A polishing head turns at 554 rpm and rocks six abrasive blocks. Its gear runs in oil inside the body we need here. Datum: the axis and the underside of the body's floor.

- Drive: a stem with a 48 hexagon from -23 to +8 and a 60 journal above it, whose O-ring at +12.5 seals in the floor's bore; 250 N·m, 375 at peak. A lock nut, 65 across, draws up from below.
- A thrust bearing, 60 x 85, lies on the floor at +17 and carries 9 kN.
- Six radial shafts, 20 in diameter, at +43, each in two bushes of 23 outside and behind a lip seal, 35 x 10. On each shaft a crank's face runs at radius 85.8 and a block holder's at 145.3, with the wall between them.
- A crank reaches 38 to one side of its shaft.
- A cap closes the top at +95: bore 228, flange 280.
- Must hold oil and be drainable; water and grit outside. 60 a year.

The body is a thick ring with a floor, about 30 kg. Turned from solid it would start at some 57 kg, so it is sand-cast in iron, which also runs well against the cranks.

The chamber is six-sided, 172 across flats. Each flat gives a crank a true face to run on at radius 86; the outside is 290 in diameter, so shafts have 0.5 mm of end play. Corners of radius 20 leave 38 mm of flat beside each shaft, just what the crank needs. They also suit a stout milling cutter.

The wall is 59 mm thick there and holds both bushes and the seal, whose 35 mm seat is sunk from outside. The floor is 17 mm, and a hub of 88 mm drops 23 below it to lengthen the hexagon to 31 mm. At 250 N·m its corners press with about 21 MPa.

On top, a 3 mm spigot centres the cap, an O-ring groove seals it and six M8 threads on a 262 circle hold it. An M14 drain lies in a corner of the floor.

The model, in build123d:

```python
"""Head bowl."""

import math
from build123d import *

RIGHT = (1, 0, 0)
UP = (0, 0, 1)
DOWN = (0, 0, -1)
HANG = (Align.CENTER, Align.CENTER, Align.MAX)
CUT = Mode.SUBTRACT
PITCH = {3: 0.5, 4: 0.7, 5: 0.8, 6: 1, 8: 1.25, 10: 1.5, 12: 1.75, 14: 2, 16: 2, 20: 2.5, 22: 1.5, 45: 1.5, 50: 1.5, 60: 2, 70: 2, 80: 2}
TAP_DRILL = {3: 2.5, 4: 3.3, 5: 4.2, 6: 5, 8: 6.8, 10: 8.5, 12: 10.2, 14: 12, 16: 14, 20: 17.5}
RUN = 0.06
STEM_FLATS = 48
STEM_FLAT_L = 31
STEM_SPIGOT = 9
CORD = 3
CORD_GROOVE = (4, 2.3)
CAP_RING = 237
STEM_D = 60
BOWL_D, BOWL_Z, BOWL_H, BOWL_FLOOR, BOWL_HUB, BOWL_HUB_DROP = 290, 845, 95, 17, 88, 23
CHAMBER, CHAMBER_R = 86, 20  # the six-sided oil chamber, from the axis to a flat
CAP_ROOM = (228, 19)
CAP_BOLTS = 262
OIL_PLUG = 14
DRAIN_R = 85
ROCKERS = 6
ROCKER_Z = 888
ROCKER_BUSH = (20, 23, 20)
ROCKER_SEAL = (20, 35, 10)


def at(x, y, z, axis=UP, ahead=None):
    """A place whose z points along axis; if that lies level, its y points up."""
    return Location(Plane((x, y, z), ahead or (RIGHT if axis[2] else (-axis[1], axis[0], 0)), axis))


def ring(d, count, z=0, start=0, axis=UP):
    return [Rot(0, 0, start + 360 * k / count) * at(d / 2, 0, z, axis) for k in range(count)]


def on(frames, places):
    return [frame * place for frame in frames for place in places]


def about(size):
    return -size / 2, size / 2


def holes(d, depth, places):
    with Locations(*places):
        Cylinder(d / 2, depth, align=HANG, mode=CUT)


def sockets(d, pilot, depth, places):
    """A hole opened out with a larger drill, whose point leaves a cone."""
    holes(d, depth, places)
    with Locations(*on(places, [Pos(0, 0, -depth)])):
        Cone(pilot / 2 - 1, d / 2, 0.3 * (d - pilot + 2), align=HANG, mode=CUT)


def blind_threads(d, depth, places):
    holes(d, depth, places)
    holes(TAP_DRILL[d], depth + 2 * PITCH[d], places)


def outline(points, plane=Plane.XY, radius=0):
    with BuildSketch() as sketch:
        Polygon(*points, align=None)
        if radius:
            fillet(sketch.vertices(), radius)
    face = sketch.sketch.face()
    return plane * (face if face.normal_at().Z > 0 else -face)


def rectangle(x, y, z=0, radius=0):
    return outline([(x[0], y[0]), (x[1], y[0]), (x[1], y[1]), (x[0], y[1])], Plane.XY.offset(z), radius)


def hexagon(flats, z=0, radius=0, start=0):
    corner = flats / math.sqrt(3)
    return outline([(corner * math.cos(math.radians(a)), corner * math.sin(math.radians(a))) for a in range(start, 360 + start, 60)], Plane.XY.offset(z), radius)


def turned(outside, inside=(), start=0, edge=0.5):
    """Half the section of a turned piece from its steps (diameter, length) along z, with the edges chamfered."""
    def side(steps, way):
        points, z = [], start
        for k, (d, length) in enumerate(steps):
            drops = [way * (d - steps[j][0]) / 2 if 0 <= j < len(steps) else math.inf for j in (k - 1, k + 1)]
            r, top = d / 2, z + length
            points += [(r - way * edge, z), (r, z + edge)] if drops[0] > edge and d else [(r, z)]
            points += [(r, top - edge), (r - way * edge, top)] if drops[1] > edge and d else [(r, top)]
            z = top
        return points
    points = side(outside, 1) + side(inside or [(0, sum(length for _, length in outside))], -1)[::-1]
    return outline([p for p, q in zip(points, points[1:] + points[:1]) if math.dist(p, q) > 1e-6], Plane.XZ)


ROCKER_AXES = [Rot(0, 0, 360 * k / ROCKERS) * at(0, 0, 0, RIGHT) for k in range(ROCKERS)]
ROCKER_SEAL_R = BOWL_D / 2 - ROCKER_SEAL[2] - 1


def bowl_blank():
    with BuildPart() as blank:
        revolve(turned([(BOWL_HUB, BOWL_HUB_DROP), (BOWL_D, BOWL_H), (CAP_ROOM[0] - RUN, 3)],
                       [(STEM_FLATS - 1, STEM_FLAT_L), (STEM_D, STEM_SPIGOT), (2 * CHAMBER - 2, BOWL_H + 3 - BOWL_FLOOR)], -BOWL_HUB_DROP))
        revolve(outline([(BOWL_D / 2 - 12, 0), (BOWL_D / 2, 0), (BOWL_D / 2, 12)], Plane.XZ), mode=CUT)
    return blank.part


DRAIN = Rot(0, 0, 180 / ROCKERS) * at(DRAIN_R, 0, 0, DOWN)

axes = on([Pos(0, 0, ROCKER_Z - BOWL_Z)], ROCKER_AXES)
with BuildPart() as bowl:
    add(bowl_blank())
    extrude(hexagon(2 * CHAMBER, BOWL_FLOOR, CHAMBER_R, 30), BOWL_H, mode=CUT)
    extrude(hexagon(STEM_FLATS, -BOWL_HUB_DROP), STEM_FLAT_L, mode=CUT)
    holes(OIL_PLUG, BOWL_FLOOR, [DRAIN])
    revolve(Plane.XZ * Pos((CAP_RING + CORD) / 2, BOWL_H) * rectangle(about(CORD_GROOVE[0]), (-CORD_GROOVE[1], 0)), mode=CUT)
    holes(ROCKER_BUSH[1], BOWL_D / 2 - CHAMBER, on(axes, [Pos(0, 0, BOWL_D / 2)]))
    sockets(ROCKER_SEAL[1], ROCKER_BUSH[1], BOWL_D / 2 - ROCKER_SEAL_R + 1, on(axes, [Pos(0, 0, BOWL_D / 2)]))
    blind_threads(8, 18, ring(CAP_BOLTS, 6, BOWL_H, 30))

result = bowl.part
```
